An aluminium arm tube, 55 mm outside with a 4 mm wall, has a hatch in its top, 68 mm long and 22 mm wide, through which a chain inside is adjusted. It needs a removable cover that also gives the hand a place to rest and push, with up to 100 N. Two M4 threads go through the tube wall on the hatch's centre line, 40 mm before and behind its middle; a screw that reaches further in would foul the chain. A shroud that turns round the tube ends 12.6 mm from one of the threads. The cover is wiped with disinfectant, and 50 are made yearly.

Hands touch this piece, so it should be smooth, with the screw heads well below its surface. Black acetal mills cleanly, needs no paint and stands up to wiping.

The pad is 92 mm long and 30 mm wide, so it overlaps the hatch by 12 mm at each end and 4 mm at each side. It ends 6 mm past the threads, which leaves 6.6 mm to the turning shroud. A 55 mm saddle seats it on the tube. The saddle's long edges are cut flat, so they don't run out to a feather.

It rises 18.5 mm above the tube, with its long top edges rounded to 3 mm. A hand that pushes along the arm meets its ends, and would feel square edges there, so their top and upright edges are rounded to 1 mm; the screw pockets start 2 mm from the ends, so 3 mm won't go there. The screw heads sit 10.5 mm deep, on 8 mm of acetal. An M4 x 12 screw then reaches 4 mm into the tube, exactly its wall.

Left open, the two 8 mm pockets would be 6.5 mm deep above the heads, where a cloth doesn't reach and disinfectant stands. So a bought push-in plug of soft polyethylene, 6 mm long, closes each flush. To take the pad off, one turns a small wood screw into each plug and draws it out; new plugs go in afterwards.

The part in FreeCAD (millimetres):

```python
"""Rest pad. The black pad on the arm tube; x runs along the tube's axis from the pad's end at the shroud, and the hatch's middle lies at x = 46."""

import FreeCAD as App
import Part
from FreeCAD import Vector

CLEAR = {2.5: 2.9, 3: 3.4, 4: 4.5, 5: 5.5, 6: 6.6, 8: 9, 10: 11}
TUBE_D = 55
PAD_L = 92
PAD_W = 30
PAD_H = 46
PAD_EDGE = 3
PAD_END_EDGE = 1   # the screw pockets start 2 mm from the ends
PAD_SCREWS = (6, 86)


def drilled(x, d, depth):
    """A cylinder that goes down from the pad's top at x."""
    return Part.makeCylinder(d / 2, depth, Vector(x, 0, PAD_H - depth))


bottom = TUBE_D / 2 - 7
pad = Part.makeBox(PAD_L, PAD_W, PAD_H - bottom, Vector(0, -PAD_W / 2, bottom))
pad = pad.makeFillet(PAD_EDGE, [e for e in pad.Edges if abs(e.CenterOfMass.x - PAD_L / 2) < 1e-3])
for end in (0, PAD_L):   # the hand meets both ends
    pad = pad.makeFillet(PAD_END_EDGE, [e for e in pad.Edges if abs(e.CenterOfMass.x - end) < 1e-3])

pad = pad.cut(Part.makeCylinder(TUBE_D / 2, PAD_L, Vector(0, 0, 0), Vector(1, 0, 0)))
pad = pad.cut(Part.makeBox(PAD_L, PAD_W, TUBE_D / 2 - 3.5, Vector(0, -PAD_W / 2, 0)))

for x in PAD_SCREWS:
    pad = pad.cut(drilled(x, CLEAR[4], PAD_H - TUBE_D / 2 + 1))
    pad = pad.cut(drilled(x, 8, PAD_H - TUBE_D / 2 - 8))   # a push-in plug closes each flush

result = pad
Part.show(result)
```
